We need the first segment of a prosthetic index finger, 100 a year, each skinned from its wearer's scan. Take the middle of the knuckle pin as datum, Z up the finger.

- Palm: a fork 7.2 mm wide, floor at Z −7.6, with a 2 mm pin and cheeks rounded to 9 mm about it. A lug stands 1.2 mm in from each cheek to end the bend.
- Next segment: a parallel 2 × 14 mm pin at X 0.5, Z 26, knurled at one end to bite into a cheek. Its tongue is 6.4 mm thick, 6.9 over the collars and 6 mm in radius, with a heel 6.55 mm below the pin and flanks recessed 1 mm for a stop. Its shoulders are hollowed to 8 mm about the pin.

Both joints bend 0 to 90° and must stop straight. A 0.8 mm tendon passes on the palm side, at 62 N in use and 120 N when the finger is pried open; a 1.5 mm elastic passes behind. One 0.6 mm cord runs from the palm over the knuckle's back to the next joint's 3.8 mm hub and couples them 1:1. A second starts here. Expect sweat.

No two wearers share this shape, so it is printed in PA12, with the pin bores reamed.

The lower end is a 6.4 mm tongue with thrust collars to 6.9 mm, leaving 0.15 mm a side in the palm's fork. Its square heel stands 0.05 mm off the floor and stops the finger straight. Recesses in its flanks receive the palm's lugs.

The tendon's hub has a 5.7 mm radius: with the 0.8 mm cord on it, it still lies inside the 7 mm tongue. That gives 62 N × 6.1 mm = 0.38 N m. The crown behind is 3.8 mm, equal to the next hub, for the 1:1 coupling. A 0.8 mm eye in the flank, with a wider well, holds the second cord's knot.

The upper end is a 7.2 mm fork with its own lugs. Between the joints the tendon passes behind a bridge with ends rounded to 2.4 mm. The tendon crosses each joint once, so at any bend it loads the pin with 120 N, 9 to 10 MPa in cheeks and tongue; the prying hand adds its own pull.

The part in build123d (millimetres):

```python
"""Index finger base."""

import functools
import math
from bisect import bisect
from collections import namedtuple
from build123d import *

Limb = namedtuple("Limb", "at lean rows")
PIN_Y = -3.5  # plane of the finger pins; the little finger stands further forward
THUMB = Limb((64, -10, 196.5), 45, (  # from the ball of the thumb to its pad
    (-68, -18, -4, -1, 12, 2), (-57, -24, 3, -7, 18, 2.1), (-46, -27, 7, -10, 22, 2.2), (-36, -28, 8.5, -10.5, 23.5, 2.3),
    (-26, -24, 9, -9.5, 20.5, 2.4), (-16, -18, 10, -9, 14.5, 2.3), (-6, -10.5, 9, -9, 10, 2.1), (4, -9.5, 8.5, -9, 9, 2),
    (11, -9.5, 9, -9, 9, 2), (23, -11.5, 9, -10.5, 8.5, 2), (32, -10.5, 8.5, -10, 7.5, 2), (47, -7, 9, -8, 7, 2)))
FINGERS = {  # each stands on its knuckle pin; the last row is its tip
    "Index": Limb((33.5, PIN_Y, 241.5), 0, (
        (-24, -7, 5, -5, 12, 2.2), (-10, -9, 8, -7, 14, 2.3), (0, -9, 8, -7, 12, 2.3), (10, -8, 8, -6.5, 10.5, 2.3), (26, -8, 8.5, -6, 10, 2.3),
        (38, -7.5, 8, -5.5, 9, 2.3), (48, -7.5, 8, -5, 8.5, 2.3), (59, -7, 8, -5.5, 7.5, 2.2), (70, -7, 7.5, -5, 6.5, 2.1))),
    "Middle": Limb((10, PIN_Y, 239.5), 0, (
        (-22, -7, 7, -6, 14, 2.2), (-8, -9, 9, -8, 15, 2.3), (0, -9, 8.5, -8, 13.5, 2.3), (11, -8.5, 7.5, -7.5, 11, 2.3), (23, -8, 8.5, -7.5, 10.5, 2.3),
        (34, -7, 10, -7, 10.5, 2.3), (46, -6.5, 11, -6.5, 9.5, 2.3), (62, -5.5, 11, -6, 9, 2.3), (76, -5.5, 11, -6, 7.5, 2.2), (88, -4.5, 10, -5, 6.5, 2.1))),
    "Ring": Limb((-11.5, PIN_Y, 240.5), 0, (
        (-22, -7, 7, -6, 14, 2.2), (-8, -8, 9, -7, 14, 2.3), (0, -7.5, 8.5, -7, 12.5, 2.3), (9, -7.5, 7.5, -7, 10.5, 2.3), (22, -9.5, 7.5, -6.5, 10, 2.3),
        (32, -10, 6, -6, 9.5, 2.3), (43, -10.5, 4.5, -5.5, 8.5, 2.3), (56, -11, 3.5, -5, 8.5, 2.3), (67, -11.5, 2, -5.5, 7, 2.2), (77.5, -11, 1, -4.5, 6, 2.1))),
    "Little": Limb((-34, PIN_Y - 2, 233), 0, (
        (-22, -4, 7, -2, 12, 2.2), (-10, -7.5, 8, -4.5, 14, 2.3), (0, -8, 7.5, -5, 11.5, 2.3), (8, -8, 7, -5.5, 9.5, 2.3), (17, -8.5, 6.5, -5, 9, 2.3),
        (27, -8, 5.5, -5, 8, 2.3), (35, -8, 5, -5, 7.5, 2.3), (44, -9, 4.5, -5, 6.5, 2.2), (54.5, -9, 5, -4.5, 6, 2.1))),
}
DIGITS = {**FINGERS, "Thumb": THUMB}
DOME, APEX = 10, 0.68  # length of a fingertip's rounding; its apex lies this far toward the back
Hinge = namedtuple("Hinge", "x z tilt tongue cheek range pin hub crown")
HINGES = {
    "Index": (Hinge(0, 0, 0, 7, 9, 90, 14, 5.7, 3.8), Hinge(0.5, 26, 0, 6, 7.5, 90, 14, 3.8, 2.3), Hinge(0.5, 48, 0, 5, 5.5, 70, 12, 3.1, 4.3)),
    "Middle": (Hinge(0, 0, 0, 8, 10.5, 90, 12, 5.7, 3.8), Hinge(2, 34, 2, 7, 9, 90, 14, 3.8, 2.3), Hinge(2.5, 62, 1, 6.5, 7.5, 70, 14, 3.1, 4.3)),
    "Ring": (Hinge(0, 0, 0, 7.5, 9, 90, 14, 5.7, 3.8), Hinge(-1.5, 22.5, -3, 6.5, 8, 90, 14, 3.8, 2.3), Hinge(-3.5, 56.5, -3, 5, 6, 70, 12, 3.1, 4.3)),
    "Little": (Hinge(0, 0, -2, 5.5, 6, 90, 12, 4, 3.2), Hinge(-1, 17, -2, 5.5, 6.5, 90, 12, 3.2, 2.3), Hinge(-1.5, 36, 0, 5, 5, 70, 12, 3.1, 3.8)),
    "Thumb": (Hinge(0, 0, 0, 8, 11, 70, 16, 6.8, 3.8),),
}
THUMB_ROLL, THUMB_PIN_OFFSET = -45, 1.5
TONGUE, FORK, GROOVE = 6.4, 7.2, 2.4  # widths
JOINT_GAP, FLOOR_GAP, HEEL_GAP = 0.5, 0.6, 0.05
MITRE, BEVEL = 44, 30  # degrees: faces that close in a fist, and the cheek's back
CHEEK_ROUND = 1.5  # the cheeks' inner edges, which also lead the tongue in
PIN, PIN_SEAT, PIN_BORE = 2, 1.96, 2.08  # the pin is a push fit in the cheeks and free in the tongue
COLLAR = (5, 6.9)  # a thrust collar on each flank of the tongue: diameter, and width over both
STOP_X, STOP_R, STOP_Y, STOP_Z = 2.4, 3.1, 5.5, -1  # a lug on each cheek runs in a recess of the tongue and ends the bend
LEAD_IN = 0.3
TENDON = 0.8  # braided polyethylene, 900 N, on the hubs
COUPLING, EYE, EYE_WELL, EYE_ANGLE = 0.6, 0.8, (2.6, 1.2), 15  # the cord, and the eye in a tongue's flank that holds its knot
COUPLING_X = 0.8  # it runs beside the tendon
CLEAT = (1.6, 3)
CLEAT_WELL = 3.6
CLEAT_X = 2.2
CLEAT_DEEP = 2.3
CORD_SLOT, CORD_ROOM, BRIDGE_R = 2.8, 2.1, 2.4  # the cords' slot through a segment: width, room over the crowns, rounding of its ends
NOSES = {"Middle": 1.8}  # its grooves are long, so a nose in each keeps the tendon down in a fist: the gap to the hub
CHANNEL = 2
TIP_CHANNEL = 1.4
KNOT_BAY, KNOT_X = (3.4, 3.8, 6.6), -2  # under the nail, for the knots of tendon and return cord: width, length, depth
BEAD = (1, 3, 1)  # a flat bead keeps the tendon's knot out of its channel: bore, diameter, thickness
BEAD_SEAT = 1.5  # the long channel of the thumb's tip narrows only so far before the bead, so that its powder clears
NAILS = {"Index": (9, 13), "Middle": (9.5, 14), "Ring": (8, 13), "Little": (7.5, 12), "Thumb": (11, 16)}  # width, length
NAIL_THICK, NAIL_TILT, NAIL_CORNER, NAIL_GAP = 2.7, 9, 2.5, 0.2
NAIL_LIP = (4, 0.9, 1)  # hooks under the skin at the nail's root: width, length, height
MAGNET, MAGNET_FROM_TIP, MAGNET_PEG, KNOT_AT = (4, 2), 4, 1, 3.2  # the nail's magnet stands in the fingertip as a peg
FIT = 0.2  # play on each side where a print takes another piece
INSERT_L = {1.6: 3, 2: 3, 3: 5, 5: 7}


@functools.cache
def slopes(rows):
    rates = [[(v - u) / (b[0] - a[0]) for u, v in zip(a, b)] for a, b in zip(rows, rows[1:])]
    inner = [[2 * p * q / (p + q) if p * q > 0 else 0 for p, q in zip(a, b)] for a, b in zip(rates, rates[1:])]
    return [row[0] for row in rows], [rates[0], *inner, rates[-1]]


@functools.lru_cache(256)
def size(rows, s):
    """A limb's row at s, on curves that pass through the given rows and never overshoot them."""
    stations, rate = slopes(rows)
    k = min(max(bisect(stations, s) - 1, 0), len(rows) - 2)
    h = stations[k + 1] - stations[k]
    t = min(max((s - stations[k]) / h, 0), 1)
    return [(1 + 2 * t) * (1 - t) ** 2 * a + t * (1 - t) ** 2 * h * p + t * t * (3 - 2 * t) * b + t * t * (t - 1) * h * q
            for a, b, p, q in zip(rows[k], rows[k + 1], rate[k], rate[k + 1])][1:]


def ring(points):
    return Wire([Edge.make_spline([Vector(p) for p in points], periodic=True, parameters=list(range(len(points) + 1)))])


def oval(z, x0, x1, y0, y1, n, count=20):
    points = []
    for k in range(count):
        c, s = math.sin(math.tau * (k + 0.3) / count), math.cos(math.tau * (k + 0.3) / count)
        r = (abs(c) ** n + abs(s) ** n) ** (-1 / n)
        points.append(((x0 + x1 - (x1 - x0) * r * c) / 2, (y0 + y1 + (y1 - y0) * r * s) / 2, z))
    return ring(points)


def steps(start, end, pitch):
    count = max(round(abs(end - start) / pitch), 1)
    return [start + (end - start) * k / count for k in range(count + 1)]


@functools.cache
def digit_skin(digit):
    """A whole finger, or the thumb from its hinge on, in its own frame."""
    rows = DIGITS[digit].rows
    neck = rows[-1][0] - DOME
    stations = [(z, 1) for z in steps(-HINGES[digit][0].tongue - 2, neck, 3.5)]
    stations += [(neck + DOME * math.sin(math.radians(a)), math.cos(math.radians(a))) for a in (16, 31, 45, 58, 71, 84)]
    rings = []
    for z, f in stations:
        x0, x1, y0, y1, n = size(rows, z)
        x, y = x0 + (x1 - x0) * (0.6 if digit == "Thumb" else 0.5), y0 + (y1 - y0) * APEX
        rings.append(oval(z, x + (x0 - x) * f, x + (x1 - x) * f, y + (y0 - y) * f, y + (y1 - y) * f, n, 16))
    return Solid.make_loft(rings)


FAR = 110


def at(place, *point):
    return (place * Pos(*point)).position


def way(place, *direction):
    return at(place, *direction) - place.position


def polar(r, degrees):
    return r * math.sin(math.radians(degrees)), r * math.cos(math.radians(degrees))


def block(x0, x1, y0, y1, z0, z1):
    return Solid.make_box(abs(x1 - x0), y1 - y0, z1 - z0, Plane((min(x0, x1), y0, z0)))


def rod(d, start, end, past=0.0):
    start, end = Vector(start), Vector(end)
    along = (end - start).normalized()
    return Solid.make_cylinder(d / 2, (end - start).length + 2 * past, Plane(start - along * past, z_dir=along))


def post(site, d, z0, z1):
    return rod(d, at(site, 0, 0, z0), at(site, 0, 0, z1))


def insert_hole(site, m):
    return post(site, m + 1, -INSERT_L[m] - 0.4 * m, 0.01)


def trough(d, z0, z1, top):
    """A round-bottomed pocket along Z that is open to +Y."""
    with BuildPart() as pocket:
        with BuildSketch(Plane.XY.offset(z0)):
            Circle(d / 2)
            Rectangle(d, top, align=(Align.CENTER, Align.MIN))
        extrude(amount=z1 - z0)
    return pocket.part


def hinge_place(digit, k):
    """In the digit's frame: X is the pin, Y the back, Z the way to the tip."""
    h = HINGES[digit][k]
    return Rot(0, 0, THUMB_ROLL) * Pos(0, -THUMB_PIN_OFFSET) if digit == "Thumb" else Location((h.x, 0, h.z), (0, h.tilt, 0))


def nail_place(digit):
    """The root of the nail's bed: Z out of the back, -Y toward the tip."""
    rows = DIGITS[digit].rows
    root = rows[-1][0] - NAILS[digit][1]
    x0, x1, y0, y1, _ = size(rows, root)
    roll = THUMB_ROLL if digit == "Thumb" else 0
    return Location(((x0 + x1) / 2, (y0 + y1) / 2, root), (0, 0, roll)) * Location((0, (y1 - y0) / 2 - NAIL_THICK, 0), (NAIL_TILT - 90, 0, 0))


def cheek_side(radius, mitre, toward):
    """Seen along the pin: all that lies on one side of the seam round the cheeks."""
    far, start, end = polar(25, -mitre), polar(radius, -mitre), polar(radius, BEVEL)
    with BuildSketch() as side:
        with BuildLine():
            ThreePointArc(start, (0, radius), end)
            Polyline(end, (radius / math.sin(math.radians(BEVEL)), 0), (30, 0), (30, toward * FAR), (-30, toward * FAR), (-30, far[1]), far, start)
        make_face()
    return side.sketch


def on_flanks(outline, gap):
    """An outline seen along the pin, clear of the collars, on both sides of the tongue."""
    with BuildPart() as pair:
        with BuildSketch(Plane.YZ.offset(STOP_X - gap)):
            Polygon((0, 0), *outline, (STOP_Y + gap, STOP_Z + gap), align=None)
            Circle(STOP_R - gap, mode=Mode.SUBTRACT)
        extrude(amount=FORK / 2 - STOP_X + FIT, dir=(1, 0, 0))
        mirror(about=Plane.YZ)
    return pair.part


def cheek_rounds(h):
    """What the rounding takes off the inner edges of both cheeks."""
    with BuildPart() as pair:
        with BuildSketch(Plane.XZ.rotated((90, 0, 0))):
            with Locations((FORK / 2 + CHEEK_ROUND - HEEL_GAP, h.cheek - CHEEK_ROUND + HEEL_GAP)):
                Rectangle(CHEEK_ROUND + FIT, CHEEK_ROUND + FIT, align=(Align.MAX, Align.MIN))
                Circle(CHEEK_ROUND, mode=Mode.SUBTRACT)
        revolve(axis=-Axis.X, revolution_arc=90 + BEVEL)
        mirror(about=Plane.YZ)
    return pair.part


@functools.cache
def fork_cut(h, x0=-30, x1=30):
    """What the inner segment loses at a hinge: all beyond its cheeks, the fork between its stop lugs, and the pin's seat."""
    with BuildPart() as cut:
        with BuildSketch(Plane.YZ.offset(x0)):
            add(cheek_side(h.cheek, MITRE + 1.5 + h.range, 1))
        extrude(amount=x1 - x0, dir=(1, 0, 0))
        add(block(-FORK / 2, FORK / 2, -20, 25, -h.tongue - FLOOR_GAP, h.cheek + 1))
        add(cheek_rounds(h))
        add(on_flanks([(STOP_Y, -STOP_Y / math.tan(math.radians(h.range / 2)))], 0), mode=Mode.SUBTRACT)
        add(rod(PIN_SEAT, (-h.pin / 2, 0, 0), (h.pin / 2, 0, 0)))
        add([rod(PIN + 2 * LEAD_IN, (s * h.pin / 2, 0, 0), (s * (h.pin / 2 + 3), 0, 0)) for s in (-1, 1)])
    return cut.part


def hub_side(h):
    """Seen along the pin: the island in the tongue's groove, which gives each cord a steady lever."""
    with BuildSketch() as side:
        with BuildLine(mode=Mode.PRIVATE) as arcs:
            CenterArc((0, 0), h.hub, 90, 125)
            CenterArc((0, 0), h.crown, -h.range, h.range + 20)
        make_hull(arcs.edges())
    return side.sketch


@functools.cache
def tongue_cut(h, last):
    """What the outer segment loses: all before its shoulders but the tongue, the cords' groove, the stops' recesses and the pin's bore."""
    heel, roof = h.tongue + FLOOR_GAP - HEEL_GAP, h.crown + CORD_ROOM
    with BuildPart() as cut:
        with BuildSketch(Plane.YZ):
            add(cheek_side(h.cheek + JOINT_GAP, MITRE, -1))
        extrude(amount=30, both=True)
        with BuildSketch(Plane.YZ):  # round to the palm side; its square heel stops the finger straight
            with BuildLine():
                ThreePointArc((-h.tongue, 0), polar(h.tongue, -135), (0, -h.tongue))
                Polyline((0, -h.tongue), (STOP_Y, -heel), (20, -heel), (20, 25), (-h.tongue - 4, 25), (-h.tongue, 0))
            make_face()
        extrude(amount=TONGUE / 2, both=True, mode=Mode.SUBTRACT)
        add(rod(COLLAR[0], (-COLLAR[1] / 2, 0, 0), (COLLAR[1] / 2, 0, 0)), mode=Mode.SUBTRACT)
        add(on_flanks([polar(15, 180 + h.range / 2), (STOP_Y + FIT, -15)], FIT))
        with BuildSketch(Plane.YZ):  # the groove is open to the palm, and behind at the heel
            end = [(roof, 1.5), (CHANNEL * 0.6, h.cheek)] if last else [(roof, h.cheek)]
            Polygon((-15, -15), (20, -15), (20, -heel / 3), (roof, -heel / 3), *end, (-15, h.cheek), align=None)
            add(hub_side(h), mode=Mode.SUBTRACT)
        extrude(amount=GROOVE / 2, both=True)
        with BuildSketch():
            r, half = PIN_BORE / 2, COLLAR[1] / 2
            Polygon((-half, 0), (half, 0), (half, r + LEAD_IN), (half - LEAD_IN, r), (LEAD_IN - half, r), (-half, r + LEAD_IN), align=None)
        revolve(axis=Axis.X)
        if not last:
            add([rod(EYE, eye(h, GROOVE / 2), eye(h, FORK / 2)), rod(EYE_WELL[0], eye(h, TONGUE / 2 - EYE_WELL[1]), eye(h, FORK / 2))])
    return cut.part


def eye(h, x):
    return x, *polar(h.hub + 1, EYE_ANGLE)


def fork_floor(digit, k, x=0, y=0):
    return at(hinge_place(digit, k), x, y, -HINGES[digit][k].tongue - FLOOR_GAP)


def slot_place(digit, k):
    """Where the cords' slot through segment k starts, with Z along it, and its length."""
    start, end = at(hinge_place(digit, k), 0, 0, HINGES[digit][k].cheek), fork_floor(digit, k + 1)
    return Location(start, (0, math.degrees(math.atan2(end.X - start.X, end.Z - start.Z)), 0)), (end - start).length


def cord_slot(digit, k):
    """The tendon passes behind a bridge with two round ends."""
    (place, length), (low, high) = slot_place(digit, k), (h.crown + CORD_ROOM - FIT for h in HINGES[digit][k:k + 2])
    with BuildPart() as slot:
        with BuildSketch(Plane.YZ):
            Polygon((-BRIDGE_R, -JOINT_GAP), (low, -JOINT_GAP), (high, length + JOINT_GAP), (-BRIDGE_R, length + JOINT_GAP), align=None)
            with Locations((0, length / 2)):
                RectangleRounded(4 * BRIDGE_R, length + 2 * FIT, BRIDGE_R, align=(Align.MAX, Align.CENTER), mode=Mode.SUBTRACT)
        extrude(amount=CORD_SLOT / 2, both=True)
    return place * slot.part


def nose_centre(digit, k):
    """In the hinge's frame. The nose's back is in line with the bridge, or with the tip's channel."""
    hinges = HINGES[digit]
    y = -BRIDGE_R - (2 * TENDON if k + 1 == len(hinges) else 0)
    return Vector(0, y, math.sqrt((hinges[k].hub + NOSES[digit] + BRIDGE_R) ** 2 - y ** 2))


def nose(digit, k):
    centre = nose_centre(digit, k)
    with BuildPart() as guide:
        with BuildSketch(Plane.YZ):
            with Locations((centre.Y, centre.Z)):
                Circle(BRIDGE_R)
                Rectangle(2 * BRIDGE_R, 4 * BRIDGE_R, align=(Align.MAX, Align.CENTER), mode=Mode.SUBTRACT)
                Rectangle(BRIDGE_R, HINGES[digit][k].cheek + BRIDGE_R - centre.Z, align=Align.MIN)
        extrude(amount=CORD_SLOT / 2 + JOINT_GAP, both=True)
    return hinge_place(digit, k) * guide.part


def nail_room(digit, gap):
    width, length = NAILS[digit]
    with BuildPart() as body:
        with BuildSketch(nail_place(digit)):
            with Locations((0, -length)):
                RectangleRounded(width + 2 * gap, 2 * (length + gap), NAIL_CORNER + gap)
        extrude(amount=2 * NAIL_THICK)
    return body.part


def nail_lip(digit, gap):
    return nail_place(digit) * block(-NAIL_LIP[0] / 2 - gap, NAIL_LIP[0] / 2 + gap, -1, NAIL_LIP[1] + gap, -1.5 * gap, NAIL_LIP[2] + gap / 2)


def magnet_place(digit):
    """Between the two magnets."""
    return nail_place(digit) * Pos(0, MAGNET_FROM_TIP - NAILS[digit][1], -MAGNET_PEG)


def bead_place(digit):
    """The bead's seat, at the bottom of the knots' bay: Z toward the tip, Y toward the nail."""
    wide, long, deep = KNOT_BAY
    return nail_place(digit) * Location((KNOT_X if digit in FINGERS else 0, long / 2 - KNOT_AT, wide / 2 - deep), (90, 0, 0))


def tip_cleat(finger):
    return nail_place(finger) * Pos(CLEAT_X, -KNOT_AT, -CLEAT_DEEP)


def cleat_run(site, start):
    """A coupling cord from start to the rim of its clamp screw's well."""
    across = start - site.position
    across -= way(site, 0, 0, across.dot(way(site, 0, 0, 1)))
    return start, at(site, 0, 0, TIP_CHANNEL / 2) + across.normalized() * CLEAT_WELL / 2


def cleat_cuts(site, start, deep):
    """The insert's hole, the head's well, a slit for the cord's tail, and its channel."""
    return [insert_hole(site, CLEAT[0]), post(site, CLEAT_WELL, 0, deep), site * block(-CLEAT_WELL, 0, -COUPLING, COUPLING, 0, deep),
            rod(TIP_CHANNEL, *cleat_run(site, start), 1)]


def tip_runs(digit):
    """Where the tendon and the return cord enter the tip, and where they are knotted, in the digit's frame."""
    here, h, bead = hinge_place(digit, -1), HINGES[digit][-1], bead_place(digit)
    return (at(here, -TENDON / 2, -TENDON, h.cheek), bead.position), (at(here, 0, h.crown + LEAD_IN, 2.5), at(bead, 0, BEAD[1], 0))


def thumb_tip_channel():
    start, end = tip_runs("Thumb")[0]
    with BuildPart() as bore:
        add(post(Pos(), CHANNEL, -1, (end - start).length - BEAD_SEAT))
        chamfer(bore.edges().sort_by(Axis.Z)[-1], CHANNEL / 4)
    return Location(Plane(start, z_dir=end - start)) * bore.part


def tip_entry(finger):
    """Where the outer coupling cord enters the tip."""
    return at(hinge_place(finger, -1), COUPLING_X, COUPLING, HINGES[finger][-1].cheek)


digit = "Index"
k = 0

hinges = HINGES[digit]
with BuildPart() as piece:
    add(digit_skin(digit))
    add(hinge_place(digit, k) * tongue_cut(hinges[k], k + 1 == len(hinges)), mode=Mode.SUBTRACT)
    if k + 1 < len(hinges):
        add(hinge_place(digit, k + 1) * fork_cut(hinges[k + 1]), mode=Mode.SUBTRACT)
        add(cord_slot(digit, k), mode=Mode.SUBTRACT)
    else:  # the cords end under the nail
        add([nail_room(digit, NAIL_GAP), nail_lip(digit, NAIL_GAP)], mode=Mode.SUBTRACT)
        add(bead_place(digit) * trough(KNOT_BAY[0], 0, *KNOT_BAY[1:]), mode=Mode.SUBTRACT)
        add(post(magnet_place(digit), MAGNET[0] + FIT, -MAGNET[1] - FIT, MAGNET[1]), mode=Mode.SUBTRACT)
        add([rod(d, *run, 1) for d, run in zip((TIP_CHANNEL, CHANNEL), tip_runs(digit))], mode=Mode.SUBTRACT)
        if digit in FINGERS:
            add(cleat_cuts(tip_cleat(digit), tip_entry(digit), CLEAT_DEEP + FIT), mode=Mode.SUBTRACT)
        else:
            add(thumb_tip_channel(), mode=Mode.SUBTRACT)
    if digit in NOSES:
        add(nose(digit, k))

result = piece.part
```
